Each digit of our robot hand has a metal inner link that presses on whatever is held. It needs a soft, grippy cover, the same for all five digits, so 15,000 a year.

Measure z along the link from its root joint, and y from front (the gripping side, negative) to back. Between z = 8 and 27 the link is 15 mm wide and runs from about y = -7 to 8. The cover must not add to that, but the metal can be recessed by up to 1.2 mm to suit. On the front, only z = 12.5 to 23.7 is free, as the joints open above and below. On the sides, stay above z = 7 and below the link's sloping shoulder, which leaves room up to z = 23.7 at y = -5 and up to 28 at y = 6. The link is two halves screwed together; the screw heads are in one side at (y, z) = (4, 11.7) and (-2.6, 21.1), and should be hidden.

The thumb is the worst case, with 70 N on the front. Oil and -20 to 60 °C.

Compression-moulded NBR gives the grip and stands the oil. The band is 0.9 mm thick and lies flush in a recess of the link, so the digit stays 15 mm wide.

Its shape follows the free room. On the front it is a strip about 8 mm tall, from about z = 14 to 22, which keeps its edges away from both joints. On the sides it widens to z = 8.1 to 26, which covers both screw heads and gives the glue most of its area. It stops at y = 6.4 and leaves the back open, so it can be spread and slipped over the link.

At 70 N, the front strip of about 8 × 13 mm sees 0.7 MPa, which rubber bonded to metal carries. Nine cross grooves, 0.3 mm wide and 0.7 mm apart, give edges against slip along the finger. They are only 0.15 mm deep, so 0.75 mm of rubber remains under them.

The part in CadQuery (millimetres):

```python
"""Grip band."""

import math
import cadquery as cq

DRAFT = 2
INNER_ROWS = [(-8, 5.4, -6, 6, 0, 2.6, 2.6), (-4, 7.1, -6.7, 7, 0, 2.7, 2.7), (0, 7.5, -7, 7.4, 0, 2.7, 2.8), (7, 7.5, -7.1, 7.8, 0.3, 2.6, 2.9),
              (14, 7.5, -7.1, 8, 0.5, 2.6, 3), (22, 7.5, -6.6, 8, 0.8, 2.7, 3), (29, 7.3, -6.1, 7.5, 0.8, 3, 3), (35, 7, -5.7, 6.6, 0.8, 3.2, 3),
              (42, 6.8, -5.4, 5.6, 0.8, 3.2, 3)]
BAND_T = 0.9
BAND_EDGE = [(-9, 14.3), (-6.3, 13.8, 2), (-3.2, 8.4, 3.5), (6.2, 8.4, 4), (6.2, 26.7, 2), (-4.5, 22.5, 6), (-9, 21.3)]
BAND_GROOVES, BAND_GROOVE_Z, BAND_GROOVE_PITCH = 9, 15.4, 0.7
GROOVE_W = 0.3
GROOVE_DEPTH = 0.15


def tan(angle):
    return math.tan(math.radians(angle))


def outline(corners):
    """A face through corners (u, v) or (u, v, radius)."""
    sketch = cq.Sketch().polygon([c[:2] for c in corners + corners[:1]])
    for u, v, radius in (c for c in corners if len(c) == 3):
        sketch = sketch.reset().vertices(cq.selectors.NearestToPointSelector((u, v, 0))).fillet(radius)
    return sketch.reset()


def drafted(corners, depth, plane="YZ", angle=DRAFT):
    """A prism with draft, which narrows away from its plane, or widens at a negative angle."""
    return cq.Workplane(plane).placeSketch(outline(corners)).extrude(depth, taper=angle)


def bow(low, high, crown, height, n_low, n_high, count):
    """Points and end directions of a half oval that stands on low and high, with draft at both feet."""
    fine = []
    for k in range(601):
        n, reach = (n_low, low - crown) if k < 300 else (n_high, high - crown)
        rise = math.sin(k * math.pi / 600) ** (2 / n) if 0 < k < 600 else 0
        lean = math.copysign(tan(DRAFT) * abs(height) * rise, reach)
        fine.append(cq.Vector(crown + (reach - lean) * abs(math.cos(k * math.pi / 600)) ** (2 / n), height * rise))
    run = [0]
    for a, b in zip(fine, fine[1:]):
        run.append(run[-1] + (b - a).Length)
    points = [fine[0]]
    for k in range(1, count):
        s = run[-1] * k / count
        i = sum(r <= s for r in run) - 1
        points.append(fine[i] + (fine[i + 1] - fine[i]) * ((s - run[i]) / (run[i + 1] - run[i])))
    points.append(fine[-1])
    return points, [cq.Vector(tan(DRAFT), way * math.copysign(1, height)).normalized() * (run[-1] / count) for way in (1, -1)]


def between(rows, steps, s):
    """The row at s, on curves that pass through the given rows and never overshoot them."""
    rates = [[(v - u) / h for u, v in zip(a, b)] for a, b, h in zip(rows, rows[1:], steps)]
    slopes = [rates[0], *([2 * p * q / (p + q) if p * q > 0 else 0 for p, q in zip(a, b)] for a, b in zip(rates, rates[1:])), rates[-1]]
    k = 0
    while k < len(steps) - 1 and s > steps[k]:
        s, k = s - steps[k], k + 1
    t, h = s / steps[k], steps[k]
    return [(1 + 2 * t) * (1 - t) ** 2 * a + t * (1 - t) ** 2 * h * p + t * t * (3 - 2 * t) * b + t * t * (t - 1) * h * q
            for a, b, p, q in zip(rows[k], rows[k + 1], slopes[k], slopes[k + 1])]


def even(rows, wall, count):
    """Rows at even steps, a wall inside the given ones."""
    steps = [math.hypot(b[0] - a[0], max(abs(v - u) for u, v in zip(a[1:4], b[1:4]))) for a, b in zip(rows, rows[1:])]
    out = [between(rows, steps, k * sum(steps) / (count - 1)) for k in range(count)]
    near = [(out[max(k - 1, 0)], out[min(k + 1, count - 1)]) for k in range(count)]
    inset = lambda a, b, i: wall * min(math.hypot(1, (b[i] - a[i]) / (b[0] - a[0])), 2)
    return [(r[0], r[1] - inset(*n, 1), r[2] + inset(*n, 2), r[3] - inset(*n, 3), *r[4:]) for r, n in zip(out, near)]


def link_body(rows, wall=0):
    """The smooth body of a link along z, parted at x = 0."""
    wires = []
    for z, half, front, back, crown, n_front, n_back in even(rows, wall, 20):
        sides = [bow(front, back, crown, side * half, n_front, n_back, 12) for side in (1, -1)]
        wires.append(cq.Wire.assembleEdges([
            cq.Edge.makeSpline([cq.Vector(p.y, p.x, z) for p in points], tangents=[cq.Vector(w.y, w.x, 0) for w in ways],
                               parameters=list(range(13)), scale=False)
            for points, ways in sides]))
    return cq.Workplane(obj=cq.Solid.makeLoft(wires))


def cover_zone(edge):
    """The zone that the band covers, on both sides of the link."""
    return drafted(edge, 9, angle=-DRAFT).mirror("YZ", union=True)


def band_grooves():
    return (
        cq.Workplane("XY")
        .pushPoints([(0, -5, BAND_GROOVE_Z + k * BAND_GROOVE_PITCH) for k in range(BAND_GROOVES)])
        .box(20, 8, GROOVE_W)
        .cut(link_body(INNER_ROWS, GROOVE_DEPTH))
    )


result = (
    link_body(INNER_ROWS)
    .intersect(cover_zone(BAND_EDGE))
    .cut(band_grooves())
    .cut(link_body(INNER_ROWS, BAND_T))
)
```
